In a small solar toy, this shaft takes the drive from the last gear to a crank hub on each side, with up to 11 mN·m passing to one hub if the other side runs free. Measured from the body's mid-plane, the gear's bore runs from 3.2 to 7.0 mm on the left, and each hub can be bored from 7.0 to 14 mm on its own side within a 4.6 mm neck; all three are acetal, pressed on, must not slip round, and keep the two cranks in step. Another gear's teeth pass 1.68 mm from the shaft's axis near the mid-plane, splashes of fresh water get in, and 100,000 are needed a year.

The shaft has to key three plastic parts and still pass under a wheel whose teeth come within 1.68 mm of the axis. A hexagon 2.0 mm across flats reaches 1.155 mm at its corners, which leaves 0.5 mm. One of 3 mm would hit the teeth. Flats carry the torque without a separate key.

The stress is low: 11 N·mm over a torsional modulus of about 1.5 mm³ is 7 MPa. Stiffness decides the material. Over the 10 mm between gear and far hub, acetal would twist about 3.5° and put the cranks out of step. Steel twists less than 0.1°. Stainless 304 stands the water.

The length is 26 mm, which fills 6 mm of each hub. Both ends are pointed, so the hexagon finds its tight bores. The flats come with the wire, which is bought cold-drawn to the hexagon. At 100,000 a year, an automatic lathe cuts it to length and chamfers both ends, with little waste. Forming the flats from round wire in one blow would not work: over 13 times the shaft's width, friction in the die keeps the corners from filling.

The part in FreeCAD (millimetres):

```python
"""Output shaft."""

import math
import FreeCAD as App
import Part
from FreeCAD import Vector

FLATS = math.cos(math.radians(30))
SHAFT_AF = 2.0
SHAFT_L = 26.0
SHAFT_CHAMFER = 0.3


def hexagon(d, z):
    points = [Vector(d / 2 * math.cos(math.radians(60 * i)), d / 2 * math.sin(math.radians(60 * i)), z) for i in range(6)]
    return Part.Face(Part.makePolygon(points + points[:1]))


def shaft_profile():
    """The round bar that points both ends of the hexagon."""
    tip, end = SHAFT_AF / 2 - SHAFT_CHAMFER, SHAFT_L / 2
    slope = 2 * SHAFT_CHAMFER
    bottom = Part.makeCone(tip, tip + slope, slope, Vector(0, 0, -end))
    middle = Part.makeCylinder(tip + slope, SHAFT_L - 2 * slope, Vector(0, 0, slope - end))
    top = Part.makeCone(tip + slope, tip, slope, Vector(0, 0, end - slope))
    return middle.multiFuse([bottom, top])


shaft = hexagon(SHAFT_AF / FLATS, -SHAFT_L / 2).extrude(Vector(0, 0, SHAFT_L))
shaft = shaft.common(shaft_profile()).removeSplitter()

result = shaft
Part.show(result)
```
